Each bay of a module cage needs a lock that springs up round a post under the module and lets go when pressed down by hand. Datum: x = 0 mid-bay, y = 0 at the mouth, z = 2.55 mm the top face of the 0.25 floor.
- Floor: an opening 6.8 wide from y 0 to 6, widening to 8.4 at y 13.2; behind it a seat 11.04 wide to y 18.22, corners 0.8. A laser weld round the foot holds it in the seat.
- Post: triangular, 2.65 wide at its front face, 2.6 long. The face comes to y 2.1 under pull and to 2.3 with the module pushed home. The tip is at z 2.64, or at 2.21 on some modules, held up against the roof.
- Pull: 90 N toward the mouth.
- The panel's edge, z 1.82 at y 4, limits downward travel.
- The board lies at z 2.05 from y 10 back.

We build 600,000 a year, for use from −55 to 105 °C.

Phosphor bronze in spring temper, 0.35 thick, formed in a progressive die and then nickel plated.

The T-shaped foot fills the floor's seat, flush underneath, and its shoulders take the 90 N. From there the tongue rises 3.5°, so the front edge of its window stands 0.78 above the floor. Lowering that edge by 0.69 frees the usual post, at 5.9 N/mm or about 4 N. The lowest post needs 5.8°, and the panel's edge allows about 6.5°.

The tongue narrows from 8 at the root, where bending is greatest, to 5.6. The triangular window, with its corners rounded, is 3.35 wide and 3.35 long, which leaves 1.13 of metal on each side at the post: 90 / (2.26 × 0.35) ≈ 114 MPa.

The front turns down at 45°. This lead-in starts 0.13 below the floor's face, so the usual post pushes the tongue down by itself; for the lowest, the lip may need pressing by hand.

CAD program (OpenSCAD, mm):

```openscad
// Latch.

$fn = 96;

PORT_H = 8.95;
T = 0.25;
BOARD = 2.05;  // face of the host board
FLOOR = BOARD + 0.5;
CEILING = FLOOR + PORT_H;
TOP = CEILING + T;
SPRING_T = 0.06;
LAP_R = 0.14;
EPS = 0.01;

// spring temper; its underside is flush with the floor's
LATCH_T = 0.35;
LATCH_Z = FLOOR - T;

// the shoulders of the foot bear on the floor
LATCH_ROOT = 13.2;
ROOT_W = 8;
LATCH_END = 18.2;
FOOT_W = 11;
FOOT_R = 0.8;

LATCH_W = 5.6;
LATCH_LIP = 5;
LATCH_TAPER = [1.2, 2.2];
LATCH_RISE = 3.5;
LEAD_IN = 45;
LEAD_L = 0.9;  // the lead-in begins below the floor's face

// length, angle and inner radius of the bend that follows
LATCH_LEGS = [
    [LATCH_END + EPS - LATCH_ROOT, -LATCH_RISE, 2 * LATCH_T],
    [11.6, LEAD_IN + LATCH_RISE, 2 * LATCH_T],
    [LEAD_L, 0, 0]
];

POST_BEHIND = 2.5;
POST_PLAY = 0.2;
POST_W = 3.6;
POST_L = 3.6;
POST_R = 0.2;
POST_FRONT = POST_BEHIND - LAP_R - SPRING_T - POST_PLAY;  // the edge that holds the post

// The point at a distance to the left of a heading.
function beside(point, heading, distance) =
    point + distance * [-sin(heading), cos(heading)];

function reversed(list) = [for (i = [len(list) - 1 : -1 : 0]) list[i]];

// Points and headings along the middle line of a bent strip.
function stations(start, heading, legs, t, i = 0) =
    i == len(legs) ? [[start, heading]] :
    let (
        angle = legs[i][1],
        end = start + legs[i][0] * [cos(heading), sin(heading)],
        r = sign(angle) * (legs[i][2] + t / 2),
        centre = beside(end, heading, r),
        steps = ceil(abs(angle) * $fn / 360)
    )
    concat(
        [[start, heading]],
        [for (k = [0 : 1 : steps - 1])
            let (h = heading + angle * k / steps)
            [beside(centre, h, -r), h]],
        stations(beside(centre, heading + angle, -r), heading + angle, legs, t, i + 1)
    );

// Section of a bent strip, along its middle line.
module bent(start, heading, legs, t) {
    line = stations(start, heading, legs, t);
    polygon(concat(
        [for (s = line) beside(s[0], s[1], t / 2)],
        reversed([for (s = line) beside(s[0], s[1], -t / 2)])
    ));
}

// An outline from the corners of its right half.
function mirrored(half) = concat(half, [for (p = reversed(half)) [-p[0], p[1]]]);

module rounded(r) {
    offset(r = r) offset(delta = -r) children();
}

module latch_plan() {
    difference() {
        union() {
            polygon(mirrored([
                [LATCH_LIP / 2, 0],
                [LATCH_LIP / 2, LATCH_TAPER[0]],
                [LATCH_W / 2, LATCH_TAPER[1]],
                [ROOT_W / 2, LATCH_ROOT],
                [ROOT_W / 2, LATCH_ROOT + EPS]  // overlaps the foot
            ]));
            // foot
            translate([0, (LATCH_ROOT + LATCH_END) / 2])
                rounded(FOOT_R)
                    square([FOOT_W, LATCH_END - LATCH_ROOT], center = true);
        }
        // post
        rounded(POST_R)
            polygon([
                [-POST_W / 2, POST_FRONT],
                [POST_W / 2, POST_FRONT],
                [0, POST_FRONT + POST_L]
            ]);
    }
}

module latch() {
    intersection() {
        rotate([90, 0, 90])
            linear_extrude(height = 2 * FOOT_W, center = true)
                bent([LATCH_END + EPS, LATCH_Z + LATCH_T / 2], 180, LATCH_LEGS, LATCH_T);
        linear_extrude(height = TOP)
            latch_plan();
    }
}

latch();
```
